A toy robot's head closes from front and rear round a black ear on each side. Along the ear axis, measured from the head's middle, the ear comes out through a round opening of 40.3 mm in the shell. Inside the shell, ribs leave a space from 44.7 to 46.55 mm out and 21.8 mm in radius. The ear is also the end stop for the raised arm, which comes against it when a child pushes the fist with 20 N. With two on each robot, 200,000 are made a year.

The two closing shells can trap the ear, so it needs no screw or glue. A flange 43 mm across and 1.4 thick lies in the space between the ribs, and the 40 mm body passes through the opening with 0.15 mm to spare all round.

It is moulded in black ABS as a hollow turned form. A skirt rises to 50 mm out, a dome closes in to 55.5, and a knob about 17.5 mm across ends at 59. The walls of skirt and dome are 1.6 to 1.8 mm, with the dome's curve stiffening them where the arm strikes. The knob is cored out from behind, to sides of about 2 mm and an end of 2.3, or 1.5 under its ring groove, so no thick plug of plastic can sink its face. The mould parts at the flange, where the shell hides both parting line and gate.

CAD program (CadQuery, mm):

```python
"""Ear cap."""

import cadquery as cq

WALL = 1.6
EAR_R, EAR_FLANGE_R, EAR_BACK, EAR_RIM, EAR_SHOULDER, EAR_KNOB_R, EAR_TIP = 20, 21.5, 45, 50, 55.5, 8.5, 59
EAR_FLANGE = 1.4

flange_face, knob = EAR_BACK + EAR_FLANGE, EAR_KNOB_R
ear = (
    cq.Workplane("XZ")
    .moveTo(EAR_R - WALL, EAR_BACK)
    .lineTo(EAR_FLANGE_R, EAR_BACK)
    .lineTo(EAR_FLANGE_R, flange_face)
    .lineTo(EAR_R, flange_face)
    .lineTo(EAR_R - 0.1, EAR_RIM)
    .radiusArc((knob + 0.6, EAR_SHOULDER), -20)
    .lineTo(knob + 0.2, EAR_TIP - 1.8)
    .radiusArc((knob - 2, EAR_TIP), -2.2)
    .lineTo(knob - 3.2, EAR_TIP)
    .lineTo(knob - 3.8, EAR_TIP - 0.8)
    .lineTo(3.2, EAR_TIP - 0.8)
    .lineTo(2.6, EAR_TIP)
    .lineTo(0, EAR_TIP)
    .lineTo(0, EAR_TIP - 2.3)
    .lineTo(knob - 1.6, EAR_TIP - 2.3)
    .lineTo(knob - 1.1, EAR_SHOULDER - 1.5)
    .radiusArc((EAR_R - WALL - 0.1, EAR_RIM - 0.9), 19)
    .close()
    .revolve(360, (0, 0, 0), (0, 1, 0))
)

result = ear
```
